This shaft brings the motor's torque, 0.82 N m at most, into a roller clutch that locks a prosthetic hand's grip: in either direction it must first push the rollers out of their wedges and only then turn the cam. Heights count from the clutch side of the motor plate, whose spigot ends at -1 mm: two bearings of 4 x 8 x 3 mm fill 0 to 6 mm, and a gear with a 4 mm bore sits at 7.9 to 15.4 mm, its M3 set screw at 12.9. Six rollers, 3 x 5 mm, stand 60° apart, springs in alternate gaps, on a 14 mm circle inside a 17 mm ring, from -7.8 to -2.8 mm, and the cam's top at -2.8 has a three-lobed slot 2.28 mm wide and 2.2 mm deep, its lobe ends centred 3.3 mm out. A screwdriver must turn it from the gear end. Yearly need: 20.

One piece does both jobs, so their timing can't shift. It is turned from stainless 316 bar, and the dogs and key are then milled.

Three dogs reach 5 mm down between the rollers, at radii of 6.3 to 8.1 mm. Two rollers leave a gap of 35.3°, and a dog spans 29.6°, so it meets its roller after 2.8°. The three-lobed key is 1.6 mm wide, with 0.34 mm free at each flank of the cam's slot. It takes hold after asin(0.34 / 3.3) = 5.9°, when the rollers are already moving.

A 1.4 mm disc carries the dogs. Above it a 5.2 mm collar bears on the inner ring of the first bearing only. The journal is 3.99 mm thick, and 0.82 N m twists it with about 66 MPa. The flat for the set screw is 0.5 mm deep and raises this 1.42 times, to about 93 MPa; annealed 316 yields in shear at about 118 MPa. The end stands past the gear and has a slot 1.2 mm wide and 1.4 mm deep for the screwdriver.

The part in FreeCAD (millimetres):

```python
"""Clutch input. Three dogs push the rollers out of their wedges; the key then takes the cam along.

z = 0 is the disc's underside, 2.7 mm below the clutch side of the motor plate; the gear end points up.
"""

import math
import FreeCAD as App
import Part
from FreeCAD import Vector

RELEASE_SLOT = (1.2, 1.4)
GEAR_W = 3
GEAR_HUB = (11, 4.5)
SHAFT_D = 4
SHAFT_FLAT = 1.5
PLATE_Z = 69
PLATE_BOSS = 6.8
GEAR_Z = PLATE_Z + PLATE_BOSS + 1.1
CLOSE_FIT = 0.02
JOURNAL = SHAFT_D - 0.01
COLLAR_D = 5.2
RING_BORE = 17
RING_H = 9
RING_SPIGOT = (RING_BORE - 2 * CLOSE_FIT, 1)
CAM_H = 5
DOG_ANGLE, DOG_R, DISC_T = 29.6, (6.3, 8.1), 1.4
KEY_W = 1.6
KEY_R = 3.3
KEY_H = 2.2
KEY_FILLET = 1.3
RING_Z = PLATE_Z - RING_H
CAM_Z = RING_Z + RING_SPIGOT[1] + 0.2


def polar(r, degrees, z=0):
    return Vector(r * math.cos(math.radians(degrees)), r * math.sin(math.radians(degrees)), z)


def line(a, b):
    return Part.LineSegment(a, b).toShape()


def arc(a, b, c):
    return Part.Arc(a, b, c).toShape()


def along_z(edges, height):
    """Extrudes a closed outline upward."""
    return Part.Face(Part.Wire(edges)).extrude(Vector(0, 0, height))


def turned(corners):
    """Revolves an outline in (r, z) about z."""
    points = [Vector(r, 0, z) for r, z in corners]
    face = Part.Face(Part.makePolygon(points + points[:1]))
    return face.revolve(Vector(0, 0, 0), Vector(0, 0, 1), 360)


def dog_gaps():
    """The space inside and between the dogs."""
    edges = []
    half = DOG_ANGLE / 2
    for a in (0, 120, 240):
        inner = [polar(DOG_R[0], a + d, -CAM_H) for d in (-half, 0, half, 120 - half)]
        outer = [polar(10, a + d, -CAM_H) for d in (half, 60, 120 - half)]
        edges += [
            arc(*inner[:3]),
            line(inner[2], outer[0]),
            arc(*outer),
            line(outer[2], inner[3]),
        ]
    return along_z(edges, CAM_H)


def key():
    """Three round-ended arms with filleted inner corners."""
    w = KEY_W / 2
    corner = (w + KEY_FILLET) / math.sin(math.radians(60))  # fillet centre, from the axis
    start = corner / 2
    edges = []
    for a in (0, 120, 240):
        def at(u, v, turn=a):
            return polar(u, turn, -KEY_H) + polar(v, turn + 90)

        edges += [
            line(at(start, -w), at(KEY_R, -w)),
            arc(at(KEY_R, -w), at(KEY_R + w, 0), at(KEY_R, w)),
            line(at(KEY_R, w), at(start, w)),
            arc(at(start, w), polar(corner - KEY_FILLET, a + 60, -KEY_H), at(start, -w, a + 120)),
        ]
    return along_z(edges, KEY_H)


def shaft_flat(z0, z1):
    """Toward +y, for a set screw."""
    return Part.makeBox(2 * SHAFT_D, SHAFT_D - SHAFT_FLAT, z1 - z0, Vector(-SHAFT_D, SHAFT_FLAT, z0))


INPUT_Z = CAM_Z + CAM_H + 0.1
INPUT_FLAT = GEAR_Z + GEAR_W - 0.5 - INPUT_Z
INPUT_TOP = INPUT_FLAT + GEAR_HUB[1] + 2
INPUT_PROFILE = [(0, -CAM_H), (DOG_R[1], -CAM_H), (DOG_R[1], DISC_T), (COLLAR_D / 2, DISC_T), (COLLAR_D / 2, PLATE_Z - INPUT_Z), (JOURNAL / 2, PLATE_Z - INPUT_Z), (JOURNAL / 2, INPUT_TOP - 0.3), (JOURNAL / 2 - 0.3, INPUT_TOP), (0, INPUT_TOP)]

release_slot = Part.makeBox(
    RELEASE_SLOT[0], 2 * SHAFT_D, RELEASE_SLOT[1],
    Vector(-RELEASE_SLOT[0] / 2, -SHAFT_D, INPUT_TOP - RELEASE_SLOT[1]),
)

p = turned(INPUT_PROFILE)
p = p.cut(dog_gaps())
p = p.fuse(key())
p = p.cut(shaft_flat(INPUT_FLAT, INPUT_TOP))
p = p.cut(release_slot)

result = p
Part.show(result)
```
